Rear rotor hub, turning clockwise seen from above, for three blades. Datum: the mast axis and the hub's underside.

- The mast has a cone, 68 mm at the datum and narrowing upward at 15° a side over 14, then a 32-tooth spline of module 1.75 up to 79. A loose cone of the same taper clamps the hub from above.
- Flap pins of 40 lie 100 out and 50.5 up. Each blade's line passes 16 from the mast axis, on the leading side.
- Blade roots are 78 wide and 68 high, reach 40 beyond the pin and have 1.5 washers at both sides. They swing 10° down, where the hub must stop them, and 16° up, where a plate on its top does.
- That plate takes three M10 bolts at radius 51, between the arms.
- A lug underneath has M6 screws at radii 56 and 100, 11.8° behind one arm. An M6 screw 27 above each pin, on its trailing side, keeps it from turning.

Each blade pulls 58 kN, up to 41 kN on one side of its pin. Peak torque 4,300 N m. Rain. Twelve a year.

Three forks in one piece carry the pull straight across the hub. At twelve a year I mill it from 7075-T6, turn its tapers, broach the spline and anodise it.

The arms are 112 wide with slots of 81.2: root, washers and 0.2 of play. That leaves cheeks of 15.4. At 41 kN the pin presses on a cheek with 67 MPa. The 15 mm of metal beyond the pin sees 89 MPa of shear, the highest of these stresses.

A floor of 10 under each slot meets the root at 10° down, and so is the lower stop. The height of 94.3 puts the upper plate where the root meets it at 16° up.

The arms keep the 16 mm lead. A pull of 58 kN on that lever gives 930 N m a blade, which drives the blade with little twist on the pins. Fillets of 25 join the arms. The lug's M6 threads go through the floor, the pin screws' through the cheeks.

The model, in FreeCAD:

```python
"""Mirrored hub. For the rear rotor, which turns the other way."""

import math
import FreeCAD as App
import Part
from FreeCAD import Vector


def sin(angle):
    return math.sin(math.radians(angle))


def cos(angle):
    return math.cos(math.radians(angle))


def tan(angle):
    return math.tan(math.radians(angle))


BLADES = 3
SPLINE_TEETH = 32
HUB_MODULE = 1.75
SPLINE_PLAY = 0.05
CONE_D = 68
CONE_H = 14
CONE_ANGLE = 15
NECK_RAMP = 7
FLAP_X, FLAP_DOWN, FLAP_UP = 100, 10, 16  # stops in flight: coning of 0 to 5 deg and 9 deg of cyclic stay clear of both
LEAD = 16  # each arm stands ahead of the mast's axis, so that the blade's pull cancels the drive moment on its flap bearings
FLAP_PIN = 40
KEEPER_R = 27
FLAP_WASHER = (66, 1.5)
EYE_W = 78
EYE_H = 68
EYE_FRONT = 40
HUB_ARM, HUB_REACH, HUB_FILLET, HUB_FLOOR, HUB_SLOT_X, HUB_SLOT_R, HUB_BOLT_R = 112, 135, 25, 10, 46, 11, 51
HUB_SLOT = EYE_W + 2 * FLAP_WASHER[1] + 0.2
FLAP_PIN_Z = round(HUB_FLOOR + EYE_H / 2 * cos(FLAP_DOWN) + EYE_FRONT * sin(FLAP_DOWN) + 0.03, 1)
HUB_H = round(FLAP_PIN_Z + EYE_H / 2 * cos(FLAP_UP) + EYE_FRONT * sin(FLAP_UP) + 0.05, 1)
HORN_Y = 96
LINK_ANGLE = math.degrees(math.atan2(LEAD + HORN_Y, FLAP_X))
DRIVER_ANGLE, DRIVER_R = LINK_ANGLE - 180 / BLADES, 78
LUG_SCREWS = 44
CLEAR = {3: 3.4, 4: 4.5, 5: 5.5, 6: 6.6, 8: 9, 10: 11, 16: 17}
UP = Vector(0, 0, 1)


def bore(at, along, d, depth):
    """A drilled hole."""
    return Part.makeCylinder(d / 2, depth, at, along)


def polar(r, angle, z=0.0):
    return Vector(r * cos(angle), r * sin(angle), z)


def turned(point, angle):
    return App.Rotation(UP, angle).multVec(point)


def circle_of(pcd, count, z=0.0, start=0.0):
    return [polar(pcd / 2, start + 360 * k / count, z) for k in range(count)]


def polygon(points):
    return Part.Face(Part.makePolygon(points + points[:1]))


def rounded_polygon(corners):
    """A face from a list of (corner, radius)."""
    arcs = []
    for k, (p, r) in enumerate(corners):
        u = (corners[k - 1][0] - p).normalize()
        v = (corners[(k + 1) % len(corners)][0] - p).normalize()
        half = math.degrees(u.getAngle(v)) / 2
        middle = (u + v).normalize()
        arcs.append((p + u * (r / tan(half)), p + middle * (r / sin(half) - r), p + v * (r / tan(half))))
    edges = []
    for k, arc in enumerate(arcs):
        edges.append(Part.LineSegment(arcs[k - 1][2], arc[0]).toShape())
        edges.append(Part.Arc(*arc).toShape())
    return Part.Face(Part.Wire(edges))


def half_section(outside, inside):
    """What lies between two lists of (diameter, place along the axis), ready to be revolved."""
    return polygon([Vector(d / 2, 0, s) for d, s in outside + inside[::-1]])


def spline_points(module, play):
    """Three points up each flank of the hub's involute spline of 20 degrees, clear of tip and root."""
    pitch = module * SPLINE_TEETH / 2
    base = pitch * cos(20)
    involute = lambda r: math.tan(math.acos(min(base / r, 1))) - math.acos(min(base / r, 1))
    half = lambda r: math.degrees((math.pi * module / 4 + play) / pitch + involute(pitch) - involute(r))
    radii = (pitch - 0.8 * module, pitch, pitch + 1.15 * module)
    tooth = [(r, -half(r)) for r in radii] + [(r, half(r)) for r in radii[::-1]]
    return [polar(r, 360 * k / SPLINE_TEETH + a) for k in range(SPLINE_TEETH) for r, a in tooth]


def spline_bore(module):
    return module * (SPLINE_TEETH - 1.6) - 0.2


CONE_SMALL = round(CONE_D - 2 * CONE_H * tan(CONE_ANGLE), 1)
ARMS = [360 * k / BLADES for k in range(BLADES)]
HUB_BOLTS = circle_of(2 * HUB_BOLT_R, BLADES, 0, 180 / BLADES)


def hub_plan():
    low, high = LEAD - HUB_ARM / 2, LEAD + HUB_ARM / 2
    step = 360 / BLADES
    inner_x = (high * cos(step) - low) / sin(step)  # where the side of an arm meets the next arm
    arm = [(Vector(HUB_REACH, low, 0), 4), (Vector(HUB_REACH, high, 0), 4), (Vector(inner_x, high, 0), HUB_FILLET)]
    return rounded_polygon([(turned(p, a), r) for a in ARMS for p, r in arm])


def hub_slots():
    x0, x1 = HUB_SLOT_X, HUB_SLOT_X + HUB_REACH
    y0, y1 = LEAD - HUB_SLOT / 2, LEAD + HUB_SLOT / 2
    corners = [Vector(x, y, HUB_FLOOR) for x, y in ((x0, y0), (x1, y0), (x1, y1), (x0, y1))]
    slot = rounded_polygon([(p, HUB_SLOT_R) for p in corners]).extrude(UP * HUB_H)
    return [slot.rotated(Vector(0, 0, 0), UP, a) for a in ARMS]


def cheek_bores(z, d, depth):
    """Through each arm from its trailing side."""
    return [bore(turned(Vector(FLAP_X, LEAD - HUB_ARM / 2, z), a), polar(1, a + 90), d, depth) for a in ARMS]


def flap_bores():
    return cheek_bores(FLAP_PIN_Z, FLAP_PIN, HUB_ARM)


def hub_taps():
    """For the lug of the scissors, and for the screws that keep the flap pins from turning."""
    lug = [bore(polar(DRIVER_R + dr * LUG_SCREWS / 2, ARMS[-1] + DRIVER_ANGLE), UP, 6, HUB_FLOOR) for dr in (-1, 1)]
    return lug + cheek_bores(FLAP_PIN_Z + KEEPER_R, 6, (HUB_ARM - HUB_SLOT) / 2)


HUB_BOLT_BORES = [bore(at, UP, CLEAR[10], HUB_H) for at in HUB_BOLTS]
HUB_INSIDE = [(CONE_D, 0), (CONE_SMALL, CONE_H), (CONE_SMALL, CONE_H + NECK_RAMP), (spline_bore(HUB_MODULE), CONE_H + NECK_RAMP + 1), (spline_bore(HUB_MODULE), HUB_H - CONE_H - 1),
              (CONE_SMALL, HUB_H - CONE_H), (CONE_D, HUB_H)]


def make_hub():
    """The floor of each fork is its blade's lower stop in flight."""
    hub = hub_plan().extrude(UP * HUB_H)
    hub = hub.cut(polygon(spline_points(HUB_MODULE, SPLINE_PLAY)).extrude(UP * HUB_H))
    hub = hub.cut(half_section(HUB_INSIDE, [(0, 0), (0, HUB_H)]).revolve(Vector(0, 0, 0), UP, 360))
    for tool in hub_slots() + flap_bores() + HUB_BOLT_BORES + hub_taps():
        hub = hub.cut(tool)
    return hub.removeSplitter()


shape = make_hub()

result = shape.mirror(Vector(0, 0, 0), Vector(0, 1, 0))
Part.show(result)
```
